The lid of a 57 litre tank for latex paint and putty must stay tight when the robot that carries it brakes or climbs a ramp, and must survive daily washing with water. Lid and tank top are flat stainless steel, 3 and 4.8 mm thick; the lid is 190 × 440 mm with 12 mm corner radii, the opening under it 142 × 390 mm with 20 mm radii, and ten M4 screws stand 83 mm either side of the middle, at 0, ±104 and ±208 mm along it. The tank is vented, so there is no pressure but the splash, and 200 seals are needed a year.

Water-based paint and washing water call for EPDM, which stands both. The seal is a flat frame, because lid and tank top are flat and have no groove to hold a cord.

It follows the lid outside and the opening inside. That makes the border 24 to 25 mm wide, with the screws in its middle and rubber on both sides of every hole. The holes are 4.5 mm, so the screws pass without dragging the rubber, and they keep the frame in place under the lid.

Thin sheet metal bows between screws up to 166 mm apart, so the rubber needs some thickness to follow it. A 3 mm sheet, squeezed to 2.4 mm, gives 20%. With only splash to hold back, more squeeze would just bend the lid.

The sheet must be closed-cell EPDM sponge, not solid rubber. Solid EPDM of 60 Shore A, with a modulus of about 3.6 MPa, needs 0.72 MPa for 20%, which is 18 N on each millimetre of the 25 mm border at the ends. That push fades as the lid rises, but a strip of the lid 100 mm wide, free to tilt at two screws 166 mm apart, still bows by the whole 0.6 mm of squeeze. Midway nothing presses any more, and splash would get out there. Sponge needs about 0.05 MPa; the same strip then bows 0.2 mm and leaves two thirds of the squeeze. The screws are tightened by 0.6 mm, just under one turn of M4, after the lid touches the sponge. It loads each of them with only about 140 N, so they go in with thread locker, or the drive would shake them loose.

At 200 a year the frame is cut by laser from sheet, without a die.

The part in build123d (millimetres):

```python
"""Lid gasket, as cut. It is drawn in its place on the robot: its middle is at x = -227, y = 0, its underside at z = 799.46, and its length runs along y."""

from functools import cache
from build123d import *

CLEAR = {3: 3.4, 4: 4.5, 5: 5.5, 6: 6.6, 8: 9, 10: 11}
PLATE_5 = 4.76
TANK_X = (-334, -120)
TANK_RIM = 795
TANK_MID = sum(TANK_X) / 2
LID, GASKET, GASKET_GAP = (190, 440), 3, 2.4  # the gasket as cut, and as squeezed
LID_SCREWS = [(TANK_MID + s * 83, y) for s in (-1, 1) for y in (-208, -104, 0, 104, 208)]


def level(z):
    return Plane.XY.offset(z)


def corners(u0, u1, v0, v1, r=0):
    return [(u0, v0, r), (u1, v0, r), (u1, v1, r), (u0, v1, r)]


def centred(at, size, r):
    return corners(at[0] - size[0] / 2, at[0] + size[0] / 2, at[1] - size[1] / 2, at[1] + size[1] / 2, r)


def outline(points):
    """A face through points (u, v) or (u, v, corner radius)."""
    with BuildSketch() as sketch:
        Polygon(*[p[:2] for p in points], align=None)
        for u, v, r in (p for p in points if len(p) > 2 and p[2]):
            fillet(sketch.vertices().sort_by_distance((u, v, 0))[0], r)
    return sketch.sketch


def prism(plane, points, depth, mode=Mode.ADD):
    extrude(plane * outline(points), depth, dir=plane.z_dir, mode=mode)


def rounds(plane, points, d, depth, mode=Mode.ADD):
    """Cylinders that stand on a plane; a negative depth goes behind it."""
    with Locations(*[plane * Pos(u, v, depth / 2) for u, v in points]):
        Cylinder(d / 2, abs(depth), mode=mode)


def holes(plane, points, d, depth):
    rounds(plane, points, d, depth, Mode.SUBTRACT)


TANK_TOP = TANK_RIM + PLATE_5


@cache
def make_lid_gasket():
    under = level(TANK_TOP - (GASKET - GASKET_GAP) / 2)
    with BuildPart() as gasket:
        prism(under, centred((TANK_MID, 0), LID, 12), GASKET)
        prism(under, centred((TANK_MID, 0), (LID[0] - 48, LID[1] - 50), 20), GASKET, Mode.SUBTRACT)
        holes(under, LID_SCREWS, CLEAR[4], GASKET)
    return gasket.part


result = make_lid_gasket()
```
